On each side of a ball screw's thrust bearing, a ring passes the clamping force and up to 1,270 N of thrust to the inner ring. One design serves both sides, so 1,000 are needed a year.
- Shaft journal: 12 h6. On one side the ring meets a shaft shoulder, 16 mm in diameter with a 0.3 mm chamfer.
- Bearing inner ring: 17.1 mm outside at its face. The ring must not touch the outer ring.
- On the shoulder's side, the bearing's face lies 3 mm inside a 24 mm opening.
- On the other side it lies 6 mm inside a 24 mm opening. There a lock nut follows, with a nose 16 mm across and 1.5 mm long; its hexagon must stay outside the opening.
- The bearing must run square to the shaft.

The lock nut's side gives the length: 6 mm of depth less the 1.5 mm nose is 4.5 mm. The same length spans the 3 mm on the other side, so both rings can be alike and cannot be mixed up.

The outside is 16 mm, equal to the shaft shoulder and the nut's nose and smaller than the bearing's inner ring, so the outer ring is never touched. The bore is reamed to 12.02 mm, a close sliding fit on the journal.

Any wedge in this ring would bend the shaft when the nut is tightened. After turning from C45 bar, both faces are therefore ground parallel. Chamfers of 0.3 mm at the bore keep burrs and the shaft's corner off the faces. About 61 mm² of face bears on the shoulder, inside its chamfer, so the thrust adds only 1,270 / 61 = 21 MPa. Blackening is thin enough to leave the fit alone.

The part in CadQuery (millimetres):

```python
"""Collar."""

import cadquery as cq

FIXED_BEARING = (12, 28, 8)  # 7001A, a matched pair, back to back; the lock nut closes the inner rings' gap, which sets the preload
COLLAR_D, COLLAR_L, COLLAR_PLAY, COLLAR_BEVEL = 16, 4.5, 0.02, 0.3


def turned(*outline):
    """A solid of revolution about z, from its (radius, z) outline."""
    return cq.Workplane("XZ").polyline(outline).close().revolve(360, (0, 0), (0, 1))


bore, rim, c = (FIXED_BEARING[0] + COLLAR_PLAY) / 2, COLLAR_D / 2, COLLAR_BEVEL
collar = turned((bore + c, 0), (rim, 0), (rim, COLLAR_L), (bore + c, COLLAR_L), (bore, COLLAR_L - c), (bore, c))

result = collar
```
